- Ties the front and rear legs on one side of a diving bell's base.
- Datum: midway between the legs. They are upright steel pipes, 88.9 mm outside, with axes at x = ±640.
- The bell's hull, a sphere of 914.5 mm radius, hangs close by. Its centre is 951 mm from the line between the legs. The brace must not touch it.
- Worst load: on a deck at 15° the whole bell pushes 16 kN along x. Allow half, 8 kN, end to end in this brace.
- Permanent joints, in seawater down to 914 m, where the pressure is 9.2 MPa.
- Four a year.

The hull decides the size: 951 − 914.5 leaves 36.5 mm from the brace's axis to the sphere. A 50.8 mm tube keeps 11 mm clear, while a 76 mm one would touch.

S355 tube with a 4.76 mm wall has 688 mm² of section, so 8 kN gives 12 MPa. As a pin-ended strut about 1,190 mm long it has an Euler load of about 270 kN, above the 244 kN at which it yields. The wall gives a sound weld and some allowance for rust.

The tube is sawn to 1,206 mm, then both ends are coped on the mill to an 89.1 mm circle about the leg's axis. The saddle fits almost all round with a 0.1 mm gap, so the weld has an even root and sets the legs' spacing. There are no holes; the welds close the tube. It stays dry inside, so at 914 m the sea squeezes it: 9.2 MPa × 50.8 / (2 × 4.76) gives about 49 MPa round the wall, well below the 355 MPa at which it yields, and a tube this thick yields before it buckles inward.

CAD program (build123d, mm):

```python
"""Side brace."""

import math
from build123d import *

T5 = 4.76
ROOT_GAP = 0.1  # between pieces that are welded


def grid(us, vs):
    return [(u, v) for u in us for v in vs]


def both(size):
    return (-size, size) if size else (0,)


LEG_X = 640
LEG_D = 88.9
BRACE_D = 50.8
BRACE_WALL = T5
WAYS = {"+x": (1, 0, 0), "-x": (-1, 0, 0), "+y": (0, 1, 0), "-y": (0, -1, 0), "+z": (0, 0, 1), "-z": (0, 0, -1)}
FACING = {"+x": Rot(0, 90, 0), "-x": Rot(0, -90, 0), "+y": Rot(-90, 0, 0), "-y": Rot(90, 0, 0), "+z": Rot(0, 0, 0), "-z": Rot(180, 0, 0)}
BELOW = (Align.CENTER, Align.CENTER, Align.MAX)
CENTRE = [(0, 0)]


def spots(way, level, points=CENTRE):
    """Places on the face that looks that way, each with z out of the face; points give the other two coordinates."""
    k = "xyz".index(way[1])
    return [Pos(*p[:k], level, *p[k:]) * FACING[way] for p in points]


def across(axis, level):
    return {"x": Plane.YZ.offset(level), "y": Plane.XZ.offset(-level), "z": Plane.XY.offset(level)}[axis]


def boss(axis, low, high, d, points=CENTRE, bore=0, mode=Mode.ADD):
    with BuildSketch(across(axis, low)) as section:
        with Locations(*points):
            Circle(d / 2)
            if bore:
                Circle(bore / 2, mode=Mode.SUBTRACT)
    extrude(section.sketch, high - low, dir=WAYS["+" + axis], mode=mode)


def drilled(places, d, depth):
    with Locations(*places):
        Cylinder(d / 2, depth, align=BELOW, mode=Mode.SUBTRACT)


SIDE_BRACE = (LEG_X, BRACE_D, BRACE_WALL, LEG_D)


def brace_end(half, d, wall, pipe):
    return half - round(math.sqrt(pipe ** 2 - d ** 2) / 2 + 1)


def brace(half, d, wall, pipe):
    end = brace_end(half, d, wall, pipe)
    with BuildPart() as tube:
        boss("x", -end, end, d, bore=d - 2 * wall)
        drilled(spots("+z", d, grid(both(half), (0,))), pipe + 2 * ROOT_GAP, 2 * d)
    return tube.part


result = brace(*SIDE_BRACE)
```
